The battery of a small combat robot rattles unless something takes up the play in its bay, and that is what this part is for.

The pack is 60 mm long, 12.5 mm wide and 11.5 mm high, and weighs 18 g. It lies against the bay's back wall. The front wall is parallel, 14.5 mm from the back one, which leaves 2 mm. Old cells swell by up to 1 mm toward the front. From 1.5 mm above the cover under the pack, the front wall is flat for 9 mm upward, along the whole pack.

The pack is taken out downward for every charge, so the part must stay behind in the bay. The cells are soft pouches and must not be dented. Two a year.

The gap is 2 mm on a new pack and 1 mm on a swollen one, so the part must push gently over a wide range. Soft open-cell polyurethane foam does that, and spreads its force over the pouch.

I take it 3 mm thick. It is squeezed to 2 mm behind a new pack and to 1 mm behind a swollen one, so it presses in both cases.

A strip 30 x 6 mm covers the middle half of the pack's length and fits the 9 mm flat with room to place it by hand. The foam is self-adhesive on the wall side, so it stays put when the pack slides out.

It is laser-cut from sheet, with 1 mm corner radii that give the adhesive no sharp corner to peel from.

The part in FreeCAD (millimetres):

```python
"""Battery pad."""

import FreeCAD as App
import Part
from FreeCAD import Vector

PAD_L, PAD_W, PAD_T, PAD_R = 30, 6, 3, 1  # soft foam, squeezed to 2
length = PAD_L
width = PAD_W
thickness = PAD_T

pad = Part.makeBox(length, width, thickness, Vector(-length / 2, -width / 2, 0))
corners = [
    e for e in pad.Edges
    if abs(e.CenterOfMass.z - thickness / 2) < 1e-6
]
pad = pad.makeFillet(PAD_R, corners)

result = pad
Part.show(result)
```
